A carriage on a glass lifter's mast holds two cross rods, on which the pane's holder is shifted sideways. You are designing the pieces that hold the rods' ends, one at each side.

Datum: the carriage plate's front face, at the middle of its width and midway between the rods. The plate is 196 mm wide from 116 mm above to 108 mm below, where it begins to taper; narrower parts of it run on to 480 mm above and 200 mm below. The rods are 25 mm thick, 196 mm long, 19 mm ahead of the face and 93 mm above and below the middle. The holder is 76 mm wide over its bushes' flanges and travels 50 mm each way between the side pieces. A lug on the holder, 56 to 71 mm above the middle, reaches back to 12 mm ahead of the face and passes the right side piece when the holder is shifted to the right. Two vacuum hoses also cross that piece between the rods.

A 350 kg pane pulls the upper rod forward and pushes the lower one back with 6.5 kN each. Its weight of 3.4 kN rests on both rods. The rods must stay parallel. 80 a year.

The holder sweeps 76 + 2 x 50 = 176 mm. With the outsides at 98 mm, level with the plate's edges and the rods' ends, a 10 mm cheek leaves just 176 mm inside, so the cheeks are also the stops at both ends of the travel.

Each cheek is one S355 plate, laser-cut and welded on edge to the carriage plate along its full 232 mm height. Over the lowest 8 mm, where the plate tapers, up to 2.7 mm of the cheek's thickness overhangs the plate's edge, and the other 7.3 mm still stand on the plate. Having both rod seats in one piece sets their spacing. The 25 mm bores are reamed in line through both cheeks after welding, because the heat would pull finished bores out of line.

Round each bore is a lobe of 20 mm radius. With the holder fully aside, the nearer cheek takes 143/186 of the load, about 5.2 kN in all. Across the bore 15 x 10 mm of steel remains, which gives 35 MPa. Between the lobes the edge is cut back to 5 mm ahead of the plate, for the hoses and the holder's lug. The lug passes 7 mm ahead of this edge and 0.9 mm under the upper lobe, so the cut-back must not be filled in.

The model, in CadQuery:

```python
"""Carriage cheek, lying flat: x runs forward from 148 mm behind the carriage plate's front face, y runs up from midway between the rods, and z runs through the thickness."""

import math
import cadquery as cq

PLATE_X = 133
PLATE_TOP = 116
PLATE_T, CARRIAGE_CHEEK_T = 15, 10
SHIFT_X = 167
SHIFT_Z = 93
SHIFT_LOBE = 20
WAIST = (159, 66, 6)
SHIFT_D = 25


def sin(angle):
    return math.sin(math.radians(angle))


def cos(angle):
    return math.cos(math.radians(angle))


def belt(*wheels):
    """The outline inside a belt laid anticlockwise round wheels (x, y, r)."""
    runs = []
    for (x, y, r), (u, v, s) in zip(wheels, wheels[1:] + wheels[:1]):
        out = math.degrees(math.atan2(v - y, u - x) - math.acos((r - s) / math.hypot(u - x, v - y)))
        runs.append(((x + r * cos(out), y + r * sin(out)), (u + s * cos(out), v + s * sin(out))))
    path = cq.Workplane("XY").moveTo(*runs[0][0])
    for (_, b), (c, _) in zip(runs, runs[1:] + runs[:1]):
        path = path.lineTo(*b)
        if math.dist(b, c) > 0.001:
            path = path.tangentArcPoint(c, relative=False)
    return path.close()


back, (x, z, r) = PLATE_X + PLATE_T, WAIST
outline = belt((back, -PLATE_TOP, 0), (SHIFT_X, -SHIFT_Z, SHIFT_LOBE), (x, -z, -r), (x, z, -r), (SHIFT_X, SHIFT_Z, SHIFT_LOBE), (back, PLATE_TOP, 0))

result = (
    outline
    .pushPoints([(SHIFT_X, side * SHIFT_Z) for side in (1, -1)])
    .circle(SHIFT_D / 2)
    .extrude(CARRIAGE_CHEEK_T)
)
```
